Left end wall of a sealed 52 kg battery module; three more may stand on it. Sizes in mm: y rearward from mid-depth, z up from the underside.
- Closes a wrapper of 1.5 galvanised sheet, outside y −85 to 80.5, z 0 to 380.
- The lid seals at y 80.5 on the wrapper's 20 wide rims and needs a seat here too, with M4 nuts (shank 5.4) 10 in at z 80, 190, 300.
- Heat sink, from inside: fins fill 130 × 237 about (−2, 179.5); M4 screws at y −75.5 (z 51, 144, 236, 329), 71.5 (z 51, 144, 225, 329), −2 (z 51, 329).
- M5 nuts (shank 6.4): y −76.5 and 38.5 at z 350.5 and 365.5; (−19, 367), (32, 15.5), (69, 363), (19, 36). Pin, 6: (−19, 15.5).
- Stack load 765 N; handle 260 N.
- Hosed, IP66. 40,000 a year.

The wall has to bear the stack, let the fins out and still seal. It is 1.5 mm galvanised steel, which welds to the wrapper. At 40,000 a year a blanking die pays; the rim is folded on a brake, and the welded housing is powder coated.

The window of 133 × 241 mm leaves 1.5 mm beside the fins and 2 mm at their ends. The sheet round it is the seat for the sink's seal.

The weakest section runs through the window and two screw holes at z 144: 161 − 133 − 2 × 4.5 = 19 mm of flat sheet, without the rim and its bend. There 765 / (19 × 1.5) = 27 MPa. Buckling remains to be tested.

The rim turns 20 mm inward and carries the lid's nuts. It runs only from z 20 to 360, between the wrapper's rims, so all four lie in one plane. Its ends are sheared, not notched, so the panel runs on under the wrapper's rims and closes the corners.

CAD program (FreeCAD, mm):

```python
"""Left wall."""

import FreeCAD as App
import Part
from FreeCAD import Vector
import math

DEPTH = 170
HEIGHT = 380
FRONT, REAR, MID = -DEPTH / 2, DEPTH / 2, HEIGHT / 2
LEFT, RIGHT = -1, 1
BOTH = (-1, 1)
CLEAR = {3: 3.4, 4: 4.5, 5: 5.5, 6: 6.6, 8: 8.4}
BLIND_NUT = {3: (4.2, 6.4, 8), 4: (5.4, 7.9, 8.5), 5: (6.4, 8.7, 11.5)}  # shank, flange, length
SHEET = 1.5
RIM_Y, RIM_W, RIM_LINE = REAR - 4.5, 20, 10  # the folded rim under the lid
LID_PITCH_Z = 110
LID_END_Z = [MID + k * LID_PITCH_Z for k in (-1, 0, 1)]
HANDLE_Y = -19
HANDLE_Z = 358
HANDLE_HOLES = [(i * 57.5, j * 7.5) for i in BOTH for j in BOTH]
PIN_D = 6
FOOT_Z = 15.5
TIE_TOP, TIE_FOOT, PIN_AT = (HANDLE_Y, 367), (32, FOOT_Z), (HANDLE_Y, FOOT_Z)  # y, z
WALL_NUTS = [(HANDLE_Y + y, HANDLE_Z + z) for y, z in HANDLE_HOLES] + [TIE_TOP, TIE_FOOT]
EARTH = {LEFT: [(69, 363), (19, 36)], RIGHT: [(69, 363)]}  # the low one takes the link from the module below, under the fins
SINK_Y = -2
FIN_MID = -10.5
SINK_WINDOW = (133, 241)
SINK_SIDE = 73.5
SINK_END = 139
SINK_WAIST = {-1: (-46, 46), 1: (-46, 35)}  # the middle screws, front and rear
SINK_SCREWS = [(i * SINK_SIDE, y) for i in BOTH for y in (-SINK_END, *SINK_WAIST[i], SINK_END)] + [(0, j * SINK_END) for j in BOTH]


def rounded_plate(x, y, z, width, height, radius):
    """A plate one sheet thick from x up, centred on y, z, with rounded corners."""
    plate = Part.makeBox(SHEET, width, height, Vector(x, y - width / 2, z - height / 2))
    corners = [e for e in plate.Edges if abs(e.Length - SHEET) < 1e-6]
    return plate.makeFillet(radius, corners)


def wall_hole(d, y, z):
    """A cutter through the wall at y, z."""
    return Part.makeCylinder(d / 2, 2 * SHEET, Vector(-SHEET, y, z), Vector(1, 0, 0))


def folded_rim(side, bend):
    """The rim with its bend, at an inside radius of one sheet."""
    def at(x, y):
        return Vector(-side * x, y, RIM_W)

    outer = 2 * SHEET
    centre_y = RIM_Y - outer
    k = math.sqrt(0.5)
    section = Part.Wire([
        Part.makeLine(at(0, bend), at(0, centre_y)),
        Part.Arc(at(0, centre_y), at(outer - outer * k, centre_y + outer * k), at(outer, RIM_Y)).toShape(),
        Part.makeLine(at(outer, RIM_Y), at(RIM_W, RIM_Y)),
        Part.makeLine(at(RIM_W, RIM_Y), at(RIM_W, RIM_Y - SHEET)),
        Part.makeLine(at(RIM_W, RIM_Y - SHEET), at(outer, RIM_Y - SHEET)),
        Part.Arc(at(outer, RIM_Y - SHEET), at(outer - SHEET * k, centre_y + SHEET * k), at(SHEET, centre_y)).toShape(),
        Part.makeLine(at(SHEET, centre_y), at(SHEET, bend)),
        Part.makeLine(at(SHEET, bend), at(0, bend)),
    ])
    return Part.Face(section).extrude(Vector(0, 0, HEIGHT - 2 * RIM_W))


def end_wall(side):
    """An end wall, outer face on x = 0, with its rim. The bend's ends are sheared, not notched, so that the corners close."""
    bend = RIM_Y - 2.5 * SHEET
    wall = rounded_plate(min(0, -side * SHEET), (FRONT + RIM_Y) / 2, MID,
                         RIM_Y - FRONT - 2 * SHEET, HEIGHT - 2 * SHEET, SHEET)
    wall = wall.cut(Part.makeBox(2 * SHEET, RIM_W, HEIGHT - 2 * RIM_W, Vector(-SHEET, bend, RIM_W)))
    wall = wall.fuse(folded_rim(side, bend)).removeSplitter()

    holes = [wall_hole(BLIND_NUT[5][0], y, z) for y, z in WALL_NUTS + EARTH[side]]
    holes.append(wall_hole(PIN_D, *PIN_AT))
    holes += [Part.makeCylinder(BLIND_NUT[4][0] / 2, SHEET, Vector(-side * RIM_LINE, RIM_Y - SHEET, z), Vector(0, 1, 0))
              for z in LID_END_Z]
    return wall.cut(holes)


wall = end_wall(LEFT)
window = rounded_plate(0, SINK_Y, MID + FIN_MID, *SINK_WINDOW, 2)
screws = [wall_hole(CLEAR[4], SINK_Y + x, MID + y) for x, y in SINK_SCREWS]

result = wall.cut([window] + screws).removeSplitter()
Part.show(result)
```
